- Seals the flat lid of a robot's connection box against dust.
- Box: 160 × 530 mm outside, walls of 2 mm sheet. The lid laps it by 4 mm all round.
- Six square pillars of 16 mm stand inside against the walls, one in each corner and one half way along each long side. The lid is screwed down onto them, metal to metal.
- Their tops stand 2 mm above the rim, so that is the gap to fill.
- The lid comes off for service and must go back on without the seal being laid again.
- 5 to 40 °C, indoors.
- 200 a year.

The gap is set by the pillars at 2 mm, so the seal must be thicker than that and soft. Closed-cell foam of 3 mm is squeezed by a third, which presses it onto the rim without bowing the lid.

The frame is 168 × 538 mm outside, the same as the lid, and 10 mm wide. The 2 mm wall meets it in the middle, with 4 mm of foam on either side for a lid that sits a little off.

The frame's inner edge is notched 4 mm deep for the six pillars. Foam under the screws would hold the lid up and leave the squeeze to the fitter's hand. Outside each pillar the foam still runs on unbroken over the wall.

It is laser cut from self-adhesive sheet in one piece, so there are no joints to leak. It stays stuck to the lid when that comes off.

The model, in CadQuery:

```python
"""Base gasket."""

import cadquery as cq

SHEET = 2
BASE_BOX = (160, 530, 142)
PILLAR = 16
LID_LAP = 4
GASKET = 3


def pillars(box):
    """In the corners, and half way along each long wall."""
    x, y = [(side - PILLAR) / 2 - SHEET for side in box[:2]]
    middles = [(0, -y), (0, y)] if x > y else [(-x, 0), (x, 0)] if y > x else []
    return [(x, y), (-x, y), (-x, -y), (x, -y)] + middles


def gasket_side(size, thickness):
    return (
        cq.Workplane("XY")
        .rect(size[0] + 2 * LID_LAP, size[1] + 2 * LID_LAP)
        .extrude(thickness)
        .edges("|Z")
        .fillet(LID_LAP)
        .faces(">Z")
        .workplane(origin=(0, 0, 0))
        .rect(size[0] - 2 * (SHEET + LID_LAP), size[1] - 2 * (SHEET + LID_LAP))
        .cutThruAll()
        .faces(">Z")
        .workplane(origin=(0, 0, 0))
        .pushPoints(pillars(size))
        .rect(PILLAR, PILLAR)
        .cutThruAll()
    )


result = gasket_side(BASE_BOX, GASKET)
```
